- One side wall of a shallow desk drawer that slides on wood.
- Datum: bottom edge, at the inner face of the drawer front; y back, z up.
- The front is 14 thick, and no joint may show on its face. The back is 10 thick, with its inner face at y 325.
- A 4 mm bottom panel is centred at z 17 and needs support along this wall.
- The opening is 112 high. A fixed guide runs 1 mm outside this part.
- The drawer holds 5 kg. Someone may pull with 40 N, and this passes from the front into both walls.
- Wood in this room moves up to 1.5% across the grain.
- Left and right are both needed, two walls to a drawer: 200 a year.

Every pull on the drawer tries to draw the front off its sides, so the corners are dovetailed. Each end has four tails, 11.7 across the tip, at heights of 17 to 96.5. They are 9.8 long, which leaves about 4 of the front's 14 mm to hide them and nearly fills the back's 10.

The part is oak, 10 thick, routed and waxed. Both ends are alike, so one part serves left and right.

It is 109.5 high in an opening of 112. At 1.5% it swells 1.6, less than the 2.5 of room above it.

The groove for the bottom is 4 deep and 4.2 wide. It is centred on the lowest tail and runs out through it, so it doesn't cut the shoulder beside the tails.

CAD program (CadQuery, mm):

```python
"""Top drawer side. The same at both ends, so it serves left and right. Its outer face is x = 0, and y = 0 is the middle of its length, 162.5 behind the inner face of the drawer front."""

from math import cos, radians, sin, tan
import cadquery as cq

FIT = 0.2  # play in glued joints
TAIL, TAIL_TIP, TAIL_ANGLE, TAIL_R = 10, 12, 76, 2  # machine dovetails
TAIL_BACK = 6.5  # the centre of a tail's round back lies so far under the board's inner face
FLARE = 1 / tan(radians(TAIL_ANGLE))
TAIL_NECK = TAIL_TIP - 2 * TAIL * FLARE
BED_Z = 673
BOARD = 20
RAIL_ZS = (541, 380, 194)
RAIL = 22
UNDER_BED = BED_Z - BOARD
DRAWER_HEAD = 2.5
DRAWER_HIGH = [above - z - DRAWER_HEAD for above, z in zip((UNDER_BED, *(r - RAIL for r in RAIL_ZS)), RAIL_ZS)]
DRAWER_SIDE = 10
DRAWER_INSIDE = 325
BOTTOM, BOTTOM_Z, GROOVE, TAIL_COUNT, TAIL_MARGIN = 4, 17, 4, (4, 5, 6), 13


def tail(flat, play=0):
    """A dovetail that stands on y = 0 with rounded roots: straight from z = 0 to flat, and half round below, as its cutter leaves the socket."""
    neck, long, root = (TAIL_NECK - play) / 2, TAIL - play, TAIL_BACK - FIT
    angle = radians(TAIL_ANGLE)
    run = TAIL_R / tan(angle / 2)  # from the sharp root corner to the ends of its rounding
    half = (
        cq.Workplane("XY")
        .moveTo(0, -1)
        .lineTo(root, -1)
        .lineTo(root, 0)
        .lineTo(neck + run, 0)
        .tangentArcPoint((neck + run * cos(angle), run * sin(angle)), relative=False)
        .lineTo(neck + long * FLARE, long)
        .lineTo(0, long)
        .close()
    )
    straight = half.extrude(flat).mirror("YZ", union=True)
    back = half.toPending().revolve(180, (0, 0, 0), (0, 1, 0))
    return straight.union(back)


def tail_heights(n):
    last = DRAWER_HIGH[n] - TAIL_MARGIN
    return [round(BOTTOM_Z + (last - BOTTOM_Z) * k / (TAIL_COUNT[n] - 1), 1) for k in range(TAIL_COUNT[n])]


n = 0

half = DRAWER_INSIDE / 2
side = cq.Workplane("XY").box(DRAWER_SIDE, DRAWER_INSIDE, DRAWER_HIGH[n], centered=(False, True, False))

piece = tail(DRAWER_SIDE - TAIL_BACK, FIT).val()
for way in (-1, 1):
    for z in tail_heights(n):
        place = cq.Plane((DRAWER_SIDE - TAIL_BACK, way * half, z), (0, 0, way), (-1, 0, 0))
        side = side.union(cq.Workplane(obj=piece.moved(place.location)))

groove = (
    cq.Workplane("XY")
    .box(GROOVE, DRAWER_INSIDE + 2 * TAIL, BOTTOM + FIT, centered=(False, True, True))
    .translate((DRAWER_SIDE - GROOVE, 0, BOTTOM_Z))
)

result = side.cut(groove)
```
